In a 36 V battery module, each output lead is fed through a bolted strip fuse. A short conductor joins the fuse's end to the lead's ring lug. There are two of these in a module, at the left and right of a plastic carrier; 8,000 a year.

Sizes are from the midpoint between the two terminals.
- Terminals: M5 studs 15 mm to each side, one for the fuse and one for the lug. The nuts are tightened from above.
- Current: 60 A until the batteries are empty, at most 3.5 A/mm².
- Carrier: a flat seat with a boss for one 2.9 mm screw at the midpoint. Fences, 14.4 mm apart at the seat, stand 1.5 mm above it.
- Length: up to 27 mm from the midpoint to each side.
- A plastic liner ends on the bar's upper face and is made to suit its thickness.
- Indoors, 0 to 40 °C. The contact faces must stay good for years.

The current limit sets the section. At 60 A and 3.5 A/mm² at least 17.1 mm² must remain at the narrowest place, beside an M5 stud. A bar 14 x 2 mm leaves (14 - 5) x 2 = 18 mm², which makes 3.3 A/mm². At 1.5 mm thick it would leave 13.5 mm² and run at 4.4.

Copper is the plain choice for this, tinned so that the contact faces don't oxidise. The outline is flat and simple, and it is laser cut.

The bar is 44 mm long, 7 mm beyond each stud's centre. Two 5 mm holes take self-clinching studs, so nobody has to hold a bolt head under the bar. The hole in the middle is 3.1 mm, close on its 2.9 mm screw, because that screw places the bar. The 14 mm width lies between the fences with 0.2 mm to each side, and they take the torque of the nuts.

Both ends are alike, so one part serves left and right.

CAD program (build123d, mm):

```python
"""Link bar."""

from build123d import *

M5 = 5
TAPPING_CLEAR = 3.1
BAR_W = 14
BAR_T = 2
FUSE_X = 12
LUG_X = 42
LINK_X = (FUSE_X + LUG_X) / 2
studs = [(x - LINK_X, 0) for x in (FUSE_X, LUG_X)]
screws = 1

with BuildPart() as copper:
    with BuildSketch() as outline:
        Rectangle(2 * max(studs)[0] + BAR_W, BAR_W)
        for x, y in studs:
            with Locations((x, y / 2)):
                Rectangle(BAR_W, BAR_W + abs(y))
        fillet(outline.vertices(), BAR_T)
        with Locations(studs):
            Circle(M5 / 2, mode=Mode.SUBTRACT)
        with GridLocations(2 * LINK_X, 0, screws, 1):
            Circle(TAPPING_CLEAR / 2, mode=Mode.SUBTRACT)
    extrude(amount=BAR_T)

result = copper.part
```
